- Side wall of an electrical cabinet, with the air supply and ventilation in it. Datum: centre of its outer face, y up.
- Fits an opening 840 × 620 mm. M6 threads above and below at x ±300, 19 mm behind the face.
- Two boxes are fixed on behind for good: one 280 × 300 inside, centred at (140, −85); one 72 × 72 at (−264, 183).
- An M4 earth stud is welded on behind at (−200, −282) before coating; its flange is masked and stays bare.
- An 80 mm fan at (356, 231) goes behind: 76 mm throat, four M4 on 71.5 mm. Its own filter, in front of the blades, keeps fingers and screws out.
- The fan needs a second air opening of at least 2,000 mm² in the strip below it, x 290 to 415. Dropped screws must not fall in.
- Nothing on this part more than 10 mm proud.
- 200 wanted each year; coated, indoor use.

The second air opening settles the process. Plain holes would let dropped screws in, while louvres with their mouths downward keep them out. A turret press punches the windows and forms the louvres in one clamping, with small standard tools. The 1.5 mm DC01 blank is then folded.

Nine louvres of 80 × 14 mm, 5 mm high, stand at 50 mm pitch under the fan. Each mouth is about 73 × 3.5 mm, so together they open 2,300 mm².

The panel is 839 × 620 mm, folded to minus tolerance, with 30 mm flanges, which stiffen it round the big window and take the frame screws at top and bottom. The windows match the insides of the boxes, whose rims are welded behind. That leaves 40 mm of sheet between the large window and the louvres.

The model, in build123d:

```python
"""Right panel."""

import math
from build123d import *

CLEAR = {2: 2.4, 3: 3.4, 4: 4.5, 5: 5.5, 6: 6.6, 8: 9, 10: 11}
HALF = 500
PROFILE = 40
POST = 80
POST_L = 700
RAIL_L = 2 * (HALF - POST)
SHEET = 1.5
PANEL_W, PANEL_H, PANEL_DEEP, PANEL_SET = RAIL_L - 1, POST_L - 2 * PROFILE, 30, 1  # width and height are folded to +0 / -0.5
PANEL_SCREWS = [-300, 300]
AIR_AT, AIR_RECESS = (140, -85), (280, 300, 75)
SWITCH_AT, SWITCH_RECESS = (-264, 183), (72, 72, 30)
FAN_AT, FAN_HOLE, FAN_PITCH = (356, 231), 76, 71.5  # 80 mm fan
LOUVRE, LOUVRE_X, LOUVRE_TOP, LOUVRE_PITCH, LOUVRES = (80, 14, 5), 360, 140, 50, 9
DOWN = (Align.CENTER, Align.CENTER, Align.MAX)


def level(z):
    return Plane.XY.offset(z)


def front(y):
    """Looks toward -y; its x and y are the piece's x and z."""
    return Plane.XZ.offset(-y)


def corners_of(w, h, at=(0, 0)):
    return [(at[0] + x * w / 2, at[1] + y * h / 2) for x in (-1, 1) for y in (-1, 1)]


def outline(points, plane=Plane.XY):
    """A closed outline. A third number rounds that corner; a negative one chamfers it."""
    with BuildSketch(plane) as sketch:
        with BuildLine():
            ends = []
            for k, point in enumerate(points):
                corner, size = Vector(*point[:2]), point[2] if len(point) > 2 else 0
                a, b = ((Vector(*points[i % len(points)][:2]) - corner).normalized() for i in (k - 1, k + 1))
                reach = size / math.tan(math.radians(a.get_angle(b)) / 2) if size > 0 else -size
                ends.append((corner + a * reach, corner + b * reach))
                if size > 0:
                    TangentArc(*ends[-1], tangent=-a)
                elif size < 0:
                    Line(*ends[-1])
            for (_, start), (end, _) in zip(ends, ends[1:] + ends[:1]):
                if (end - start).length > 1e-6:
                    Line(start, end)
        make_face()
    return sketch.sketch


def folded(points, t, plane):
    """The section of a sheet that lies to the left of a line of points, bent to an inner radius of t."""
    line = [Vector(*p) for p in points]
    ways = [(b - a).normalized() for a, b in zip(line, line[1:])]
    near, far = [], []
    for p, a, b in zip(line, ways[:1] + ways, ways + ways[-1:]):
        q = p + Vector(-a.Y - b.Y, a.X + b.X) * (t / (1 + a.dot(b)))
        turn = a.cross(b).Z
        radii = (0, 0) if abs(turn) < 1e-6 else (2 * t, t) if turn > 0 else (t, 2 * t)
        near.append((p.X, p.Y, radii[0]))
        far.append((q.X, q.Y, radii[1]))
    return outline(near + far[::-1], plane)


def block(xs, ys, zs, mode=Mode.ADD):
    with Locations((sum(xs) / 2, sum(ys) / 2, sum(zs) / 2)):
        Box(*(abs(b - a) for a, b in (xs, ys, zs)), mode=mode)


def across(width):
    return (-width / 2, width / 2)


def drill(plane, points, d, depth):
    with Locations(plane), Locations(*points):
        Cylinder(d / 2, depth, align=DOWN, mode=Mode.SUBTRACT)


def pan(w, h, deep, t, notch=None):
    """A sheet with four flanges folded toward -z, and a relief notch at each corner."""
    notch = notch or 2 * t + 0.5
    with BuildPart() as sheet:
        for span, run, plane in ((w, h, Plane.XZ), (h, w, Plane.YZ)):
            extrude(folded([(span / 2, -deep), (span / 2, 0), (-span / 2, 0), (-span / 2, -deep)], t, plane), run / 2 - notch, both=True)
    return sheet.part


def side_panel():
    with BuildPart() as panel:
        add(pan(PANEL_W, PANEL_H, PANEL_DEEP, SHEET))
        drill(front(-PANEL_H / 2), [(x, PANEL_SET - PROFILE / 2) for x in PANEL_SCREWS], 7, PANEL_H)
    return panel.part


def window(at, w, h):
    block((at[0] - w / 2, at[0] + w / 2), (at[1] - h / 2, at[1] + h / 2), (-SHEET, 0), Mode.SUBTRACT)


FAN_SCREWS = corners_of(FAN_PITCH, FAN_PITCH, FAN_AT)
LOUVRE_PLACES = [(LOUVRE_X, LOUVRE_TOP - k * LOUVRE_PITCH) for k in range(LOUVRES)]


def louvre_hood():
    length, width, height = LOUVRE
    with BuildPart() as hood:
        extrude(outline([(-width / 2, 0), (width / 2, 0), (-width / 2, height)], Plane.YZ), length / 2, both=True)
        extrude(outline([(-length / 2, 0), (length / 2, 0), (length / 2 - height, height), (height - length / 2, height)], Plane.XZ), width, both=True, mode=Mode.INTERSECT)
        block(across(length), across(width), (-SHEET, 0))
    return hood.part


hood = louvre_hood()
with BuildPart() as panel:
    add(side_panel())
    window(AIR_AT, *AIR_RECESS[:2])
    window(SWITCH_AT, *SWITCH_RECESS[:2])
    drill(level(0), [FAN_AT], FAN_HOLE, SHEET)
    drill(level(0), FAN_SCREWS, CLEAR[4], SHEET)
    with Locations(*LOUVRE_PLACES):
        add(hood)
        with Locations((0, 0, -SHEET)):
            add(hood, mode=Mode.SUBTRACT)

result = panel.part
```
